Five AA cells lie side by side in a toy's battery bay, alternately turned. This contact joins the ends of two neighbours in series. Datum: the bay's end wall, midway between the two cells, at the height of their axes.

- Cell axes 7.4 mm to either side; the plus cap is 5.1 mm across.
- The cells' ends stand 2.26 mm off the wall.
- About 6 N on each cell, and up to 2.3 A.
- The bay's floor lies 7.15 mm below the axes and is 1.8 mm thick. At the wall it has a slot 4.2 mm wide and 1.1 mm deep.
- It goes in by hand or gripper, without tools, and must stay when the cells are changed.
- 200,000 a year.

One strip has to conduct, press on two cells and hold itself in place. At 200,000 a year I stamp it from 0.2 mm spring steel and nickel plate it.

A 5 mm flat rests on the wall. From it two wings, 7 mm wide and 6.5 mm long, rise at 18° to meet the cells 2.26 mm out. Their tips reach 9 mm from the middle, so each crosses its cell's axis and can land on a plus cap.

The press bends the wings 14° further than they sit, and the cells push them back; that gives the 6 N. The root then sees 6·6·6.5/(7·0.2²) = 840 MPa, too much for soft brass but fair for hardened spring steel.

A leg 4 mm wide runs down through the floor's slot. Just past the floor, 9 mm below the axes, its tip bends by 30° and snaps behind the edge, so no screw or cement is needed.

CAD program (CadQuery, mm):

```python
"""Bridge contact. A wing bears on each of two cells."""

import math
import cadquery as cq

CONTACT_THICK = 0.2
CONTACT_RADIUS = 1
CONTACT_FOOT = 9
CONTACT_CATCH = 2.4
CONTACT_CATCH_ANGLE = 30
CONTACTS = {"bridge": (2.5, 7, 6.5, 18, 4, -1, 14), "end": (1.7, 3.5, 5.5, 22, 2.4, 1, 9)}


def at_angle(radius, angle, about=(0, 0)):
    return about[0] + radius * math.cos(math.radians(angle)), about[1] + radius * math.sin(math.radians(angle))


def contact_leaf(plane, start, angle, long):
    """A bend that starts at X = start on the strip Y = 0 to its thickness, and the flat beyond it."""
    outer = CONTACT_RADIUS + CONTACT_THICK
    bend = lambda r: [at_angle(r, -90 + angle * k / 2, (start, outer)) for k in range(3)]
    below, above = bend(outer), bend(CONTACT_RADIUS)
    return (
        cq.Workplane(plane)
        .moveTo(*below[0])
        .threePointArc(below[1], below[2])
        .lineTo(*at_angle(long, angle, below[2]))
        .lineTo(*at_angle(long, angle, above[2]))
        .lineTo(*above[2])
        .threePointArc(above[1], above[0])
        .close()
    )


kind = "bridge"

half, high, long, angle, leg, hook, _ = CONTACTS[kind]
wing = contact_leaf(cq.Plane.named("XZ"), half, angle, long).extrude(high / 2, both=True)
catch_plane = cq.Plane(origin=(0, 0, CONTACT_THICK * (hook < 0)), xDir=(0, -1, 0), normal=(-hook, 0, 0))
catch = contact_leaf(catch_plane, CONTACT_FOOT, CONTACT_CATCH_ANGLE, CONTACT_CATCH).extrude(leg / 2, both=True)
foot = cq.Workplane("XY", origin=(0, -CONTACT_FOOT, 0)).box(
    leg, CONTACT_FOOT, CONTACT_THICK, centered=(True, False, False)
)

result = (
    cq.Workplane("XY")
    .box(2 * half, high, CONTACT_THICK, centered=(True, True, False))
    .union(foot)
    .union(catch)
    .union(wing)
    .union(wing.mirror("YZ"))
)
```
